Lightning on the 10 kV line must reach the surge arrester behind our cabinet before it gets inside. One conductor per phase joins the line terminal on the roof bushing to the arrester's top.

Start from the bushing's upright M12 stem. Your part lies on a nut there, and that nut's top face is the datum; a 12 mm thick line clamp is tightened down on top. The arrester's M10 stud, also upright, is 580 mm behind. Its seat is 82 mm lower.

The bushing is fired porcelain and may come out 7 mm taller or shorter. Neither it nor the arrester should be strained by this. The line's own pull is taken by the clamp and stem.

Surges reach 10 kA for microseconds; otherwise hardly any current flows. Keep 120 mm of air to the earthed roof, which is 247 mm below the datum and ends 406 mm behind the stem. Open weather with ice, −45 to +40 °C. Three per station, 900 a year.

Both seats are level but 82 mm apart in height. A straight bar would lie at 8° and touch each nut on one edge only. So the strap has two shallow bends of about 25°: it leaves the bushing level, slopes down over 180 mm and ends level on the arrester.

It is 30 × 3 mm aluminium. The width leaves 8 mm of metal beside the 13.5 mm hole for the M12 stem. The small thickness makes the strap pliable. If the porcelain is 7 mm off, the strap bends with 12 × 69,000 × 67.5 × 7/580³ = 2 N, which neither insulator notices.

The first 340 mm behind the stem are level, and the strap is still more than 210 mm above the roof where the roof ends. The end corners are rounded to 8 mm, because sharp live corners start discharges.

The blank is laser-cut with both holes, 13.5 and 11 mm, then bent and tinned. The tin keeps the joints with brass and steel from corroding in the rain.

CAD program (OpenSCAD, mm):

```openscad
// Arrester strap.

$fn = 96;

BAR_W = 30;
SEATED = 3.2;
CLEAR = [[3, 3.4], [4, 4.5], [5, 5.5], [6, 6.6], [8, 9], [10, 11], [12, 13.5], [16, 17.5]];
HV_Z = 1573;
HV_H = 1145;
ROOF_Z = HV_Z + HV_H;
NUT_H = 10.8;  // M12
ENTRY_Y = 600;
ENTRY_TOP = 228;
ENTRY_CAP_T = 5;
SHELF_Z = 2640;
ARRESTER_Y = 1180;
ARRESTER_H = 240;
STRAP_T = 3;
EARTH_BAR = [40, 3];
ENTRY_CAP_Z = ROOF_Z + ENTRY_TOP + SEATED;
STRAP_Z = ENTRY_CAP_Z + ENTRY_CAP_T + NUT_H;
ARRESTER_Z = SHELF_Z + EARTH_BAR[1];

run = ARRESTER_Y - ENTRY_Y;
drop = ARRESTER_Z + ARRESTER_H - STRAP_Z;
end_y = 18;    // bar beyond each hole
end_r = 8;     // corners of a live bar
bend_steps = 12;

// Direction of the normal to the left of the line from p to q.
function left_angle(p, q) = atan2(q[1] - p[1], q[0] - p[0]) + 90;
function unit(angle) = [cos(angle), sin(angle)];

// One side of a bent sheet, at the distance skin to the left of the line.
function skin_points(line, t, r, skin) =
    let (last = len(line) - 1)
    [
        line[0] + skin * unit(left_angle(line[0], line[1])),
        for (i = [1 : last - 1])
            let (
                a = left_angle(line[i - 1], line[i]),
                b = left_angle(line[i], line[i + 1]),
                reach = sin(b - a) > 0 ? r + t : -r,
                centre = line[i] + (unit(a) + unit(b)) * reach / (1 + cos(b - a))
            )
            for (k = [0 : bend_steps])
                centre + (skin - reach) * unit(a + (b - a) * k / bend_steps),
        line[last] + skin * unit(left_angle(line[last - 1], line[last]))
    ];

// The section of a bent sheet: the metal lies left of the line, and its bends have the inside radius r.
module folded(line, t, r) {
    upper = skin_points(line, t, r, t);
    polygon(concat(
        skin_points(line, t, r, 0),
        [for (i = [len(upper) - 1 : -1 : 0]) upper[i]]
    ));
}

// Round hole that runs this far to both sides of the point.
module hole(d, point, reach = 15) {
    translate(point)
        cylinder(d = d, h = 2 * reach, center = true);
}

// The bar seen from above, with rounded corners at its ends.
module outline() {
    hull()
        for (x = [-1, 1], y = [-end_y + end_r, run + end_y - end_r])
            translate([x * (BAR_W / 2 - end_r), y])
                circle(r = end_r);
}

difference() {
    intersection() {
        rotate([90, 0, 90])
            linear_extrude(height = BAR_W, center = true)
                folded([[-end_y, 0], [run - 240, 0], [run - 60, drop], [run + end_y, drop]],
                       STRAP_T, STRAP_T);
        translate([0, 0, drop - 10])
            linear_extrude(height = STRAP_T - drop + 20)
                outline();
    }
    hole(lookup(12, CLEAR), [0, 0, 0]);
    hole(lookup(10, CLEAR), [0, run, drop]);
}
```
